- Carries a robot's battery and power electrics, and draws out of its tail for service.
- Datum: middle of the hatch's inner face, at ground level; x runs into the robot.
- Slides: side faces 298.8 mm apart; 4 mm rivets at x = 37.5 and 317.5, z = 139.5.
- Hatch: flat plate, four 4 mm rivets at y = ±138, z = 75 and 120.
- Connector: on a face at x = 335, centre z = 129.5; body 92 x 24 mm with 1 mm float, M4 screws at y = ±54.
- Contents: battery 110 x 290 x 98 mm, 4.5 kg, under a strap with two M4 screws 142 mm apart; motor driver, M4 on 88 x 64 mm; contactor and fuse block, each two M4 66 mm apart; circuit board, M3 on 110 x 80 mm.
- Room: z = 40 to 155, through an opening 330 mm wide.
- Total about 7 kg. Dry, indoors. 20 a year.

A deep open pan suits these neighbours: slides near its rim, battery on its floor. It is laser-cut from 1.5 mm aluminium 5052 and bent, which keeps the drawn-out weight low and needs no coating in a dry place.

The floor's underside is 45 mm above ground and the walls end at z = 151, inside the room given. Inside it is 295.8 mm wide, so the sides hold the 290 mm battery across and the strap holds it lengthwise.

The battery lies nearest the hatch, from x = 40 to 150. Driver, contactor, fuses and board fill the rest, close to the connector.

At the hatch end only a 16 mm lip rises from the floor, with a 22 mm flange on each side for the rivets. The far wall is full height, as it carries the connector in a 94 x 26 mm window, and its corners are welded edge to edge.

All M4 points are 5.4 mm holes for pressed-in nuts, so the floor's M4 screws go in from above.

The model, in CadQuery:

```python
"""Power tray. The hatch is riveted to the flanges of its sides; the corners at the connector's end are TIG-welded.

The origin lies on the floor's upper face, 46.5 mm above the ground, in the plane of the hatch's inner face."""

import cadquery as cq

SLIDE_DRAWER_HOLES = (35, 315)
SLIDE_SPACE = 13.1
BOARD_EDGE = 5
DRIVE_BOARD = (120, 90)
DECK_Z = 183.5
SKIRT_T = 2
TAIL_X = -580
HATCH_RIVETS = [(y, z) for y in (-138, 138) for z in (75, 120)]
TUBE = 25
RAIL_Y = 175
RAIL_Z = DECK_Z - 2 * TUBE  # underside of the robot's frame tubes that carry the slides, above the ground
TRAY_X = TAIL_X - 0.5
TRAY_L, TRAY_H, TRAY_Z, TRAY_T, TRAY_LIP, TRAY_FLANGE = 335, 106, 45, 1.5, 16, 22
TRAY_Y, TRAY_SLIDE_X, TRAY_SLIDE_Z = RAIL_Y - TUBE / 2 - SLIDE_SPACE, TAIL_X + SKIRT_T, RAIL_Z + 6
BATTERY_X = 95
STRAP_PITCH = 142
DRIVER_AT = (262, 12)
DRIVER_HOLES = (88, 64)
DRIVE_BOARD_AT, CONTACTOR_AT, FUSE_AT, EAR_PITCH = (255, -88), (295, 102), (240, 102), 66
DOCK_Z = 83
DOCK_BODY = (92, 24)
DOCK_PITCH = 108
DOCK_PLAY = 2
CLEAR = {3: 3.4, 4: 4.5, 5: 5.5, 6: 6.6, 8: 9}
RIVET_HOLE = 4.1
CLINCH = {3: (4.2, 6.3, 1.5), 4: (5.4, 7.9, 2), 5: (6.4, 8.7, 2)}  # hole, body, height


def bend_radius(t):
    return max(t, 1)


def bend_zone(t):
    """How far a right-angled bend reaches in from its outside faces."""
    return bend_radius(t) + t


def folded(workplane, left, left_top, right, right_top, t):
    """The section of a sheet bent up at both ends: left and right are its outside faces, the floor's upper face is at 0."""
    r, zone = bend_radius(t), bend_zone(t)
    return (
        workplane.moveTo(left, left_top)
        .lineTo(left, r)
        .tangentArcPoint((zone, -zone))
        .lineTo(right - zone, -t)
        .tangentArcPoint((zone, zone))
        .lineTo(right, right_top)
        .lineTo(right - t, right_top)
        .lineTo(right - t, r)
        .tangentArcPoint((-r, -r))
        .lineTo(left + zone, 0)
        .tangentArcPoint((-r, r))
        .lineTo(left + t, left_top)
        .close()
    )


def pierce(workplane, spots, d, depth=3):
    """Round holes at the spots of a plane, through all that lies within depth of it."""
    return workplane.pushPoints(spots).circle(d / 2).extrude(depth, both=True)


def grid(centre, pitch):
    """The four corners of a hole pattern."""
    return [(centre[0] + i * pitch[0] / 2, centre[1] + j * pitch[1] / 2) for i in (-1, 1) for j in (-1, 1)]


def board_holes(size, centre=(0, 0)):
    return grid(centre, [side - 2 * BOARD_EDGE for side in size])


DRIVER_SCREWS = grid(DRIVER_AT, DRIVER_HOLES)
CONTACTOR_SCREWS, FUSE_SCREWS = ([(x, y - EAR_PITCH / 2), (x, y + EAR_PITCH / 2)] for x, y in (CONTACTOR_AT, FUSE_AT))
STRAP_SCREWS = [(BATTERY_X + s * STRAP_PITCH / 2, 0) for s in (-1, 1)]
DOCK_SCREWS = [(s * DOCK_PITCH / 2, 0) for s in (-1, 1)]


def seat_dock(origin):
    """The cut-out of one half of the connector, with the holes of its clinch nuts."""
    window = (
        cq.Workplane("YZ", origin=origin)
        .box(DOCK_BODY[0] + DOCK_PLAY, DOCK_BODY[1] + DOCK_PLAY, 6)
        .edges("|X")
        .fillet(2)
    )
    return window.union(pierce(cq.Workplane("YZ", origin=origin), DOCK_SCREWS, CLINCH[4][0]))


t, zone, top, floor = TRAY_T, bend_zone(TRAY_T), TRAY_H - TRAY_T, TRAY_Z + TRAY_T
r = bend_radius(t)

sides = folded(cq.Workplane("YZ", origin=(zone, 0, 0)), -TRAY_Y, top, TRAY_Y, top, t).extrude(TRAY_L - 2 * zone)
ends = folded(cq.Workplane("XZ", origin=(0, TRAY_Y - zone, 0)), 0, TRAY_LIP, TRAY_L, top, t).extrude(
    2 * (TRAY_Y - zone)
)
corners = (
    cq.Workplane("XY", origin=(0, 0, TRAY_LIP + 2))
    .moveTo(2 * zone, TRAY_Y)
    .lineTo(zone, TRAY_Y)
    .tangentArcPoint((-zone, -zone))
    .lineTo(0, TRAY_Y - TRAY_FLANGE)
    .lineTo(t, TRAY_Y - TRAY_FLANGE)
    .lineTo(t, TRAY_Y - zone)
    .tangentArcPoint((r, r))
    .lineTo(2 * zone, TRAY_Y - t)
    .close()
    # side and far wall meet edge to edge
    .moveTo(TRAY_L - t - 0.2 - zone / 2, TRAY_Y - t / 2)
    .rect(zone, t)
    .moveTo(TRAY_L - t / 2, TRAY_Y - t - 0.2 - zone / 2)
    .rect(t, zone)
    .extrude(top - TRAY_LIP - 2)
)

pan = (
    sides.union(ends)
    .union(corners)
    .union(corners.mirror("XZ"))
    .cut(pierce(cq.Workplane("YZ"), [(y, z - floor) for y, z in HATCH_RIVETS], CLEAR[4]))
    .cut(
        pierce(
            cq.Workplane("XZ"),
            [(TRAY_SLIDE_X - TRAY_X + x, TRAY_SLIDE_Z - floor) for x in SLIDE_DRAWER_HOLES],
            RIVET_HOLE,
            RAIL_Y,
        )
    )
    .cut(pierce(cq.Workplane("XY"), DRIVER_SCREWS + CONTACTOR_SCREWS + FUSE_SCREWS + STRAP_SCREWS, CLINCH[4][0]))
    .cut(pierce(cq.Workplane("XY"), board_holes(DRIVE_BOARD, DRIVE_BOARD_AT), CLEAR[3]))
    .cut(seat_dock((TRAY_L, 0, DOCK_Z)))
)

result = pan
```
